We need a tyre for the driven wheels of a light indoor toy, two on each, 400,000 in a year. It should grip wood, tile and vinyl, and be fitted by hand without glue.

Datum: the wheel's axis, 8 mm above the floor, and the wheel's middle plane. The hub is rigid plastic, 13.4 mm across and 3 wide. Round its middle runs a ridge 0.35 high, 1.4 wide at its foot and 0.6 at its top. The chassis wall is 1.9 mm from the middle plane, on one side. The wheel turns in a well of radius 8.6. Behind it, a screw boss of the toy's shell comes within 8.4 of the axis.

Normally a tyre carries about 0.12 N, and at most 25 N when a child leans on the toy. The motor can put 2.3 mN m through it.

Grip and a fit without glue both ask for something soft and stretchy, and TPE can be moulded as fast as the rigid pieces.

The bore is 13.1 mm, so the tyre is stretched by 0.3 over the 13.4 hub and clings to it. A groove inside takes the hub's ridge and keeps the tyre from walking off sideways. The stretch must hold 2.3 / 6.7 = 0.34 N at the hub.

It is moulded 16 mm across and 3 wide. On the hub it grows to about 16.25, which leaves almost 0.5 mm in the 8.6 well, and 0.3 to the shell's boss. At 3 mm wide it stays 0.4 off the chassis wall.

Thirty shallow grooves cross the tread, and its edges are chamfered by 0.25. The mould parts in the middle of the tread, and the soft ring is stripped off the core that forms its groove.

CAD program (build123d, mm):

```python
"""Tyre."""

from build123d import *

WHEEL_D = 16  # across the tread, as moulded
TYRE_W = 3
HUB_D = WHEEL_D - 2.6
HUB_RIDGE = (0.35, 1)  # height and width of the ridge that the tyre is stretched over
TYRE_STRETCH = 0.3  # its bore is moulded so much under the hub
TREADS = 30


def hub_rim(diameter=HUB_D):
    """Half section of the seat that hub and tyre share, from the inner face outward."""
    r, (high, wide) = diameter / 2, HUB_RIDGE
    return [(r, -TYRE_W / 2), (r, -wide / 2 - 0.2), (r + high, -wide / 2 + 0.2), (r + high, wide / 2 - 0.2), (r, wide / 2 + 0.2), (r, TYRE_W / 2)]


r = WHEEL_D / 2
with BuildPart() as tyre:
    with BuildSketch(Plane.XZ):
        Polygon(*reversed(hub_rim(HUB_D - TYRE_STRETCH)), (r - 0.25, -TYRE_W / 2), (r, -TYRE_W / 2 + 0.25), (r, TYRE_W / 2 - 0.25), (r - 0.25, TYRE_W / 2), align=None)
    revolve(axis=Axis.Z)
    with PolarLocations(r + 0.05, TREADS, 180 / TREADS):
        Cylinder(0.22, TYRE_W, mode=Mode.SUBTRACT)

result = tyre.part
```
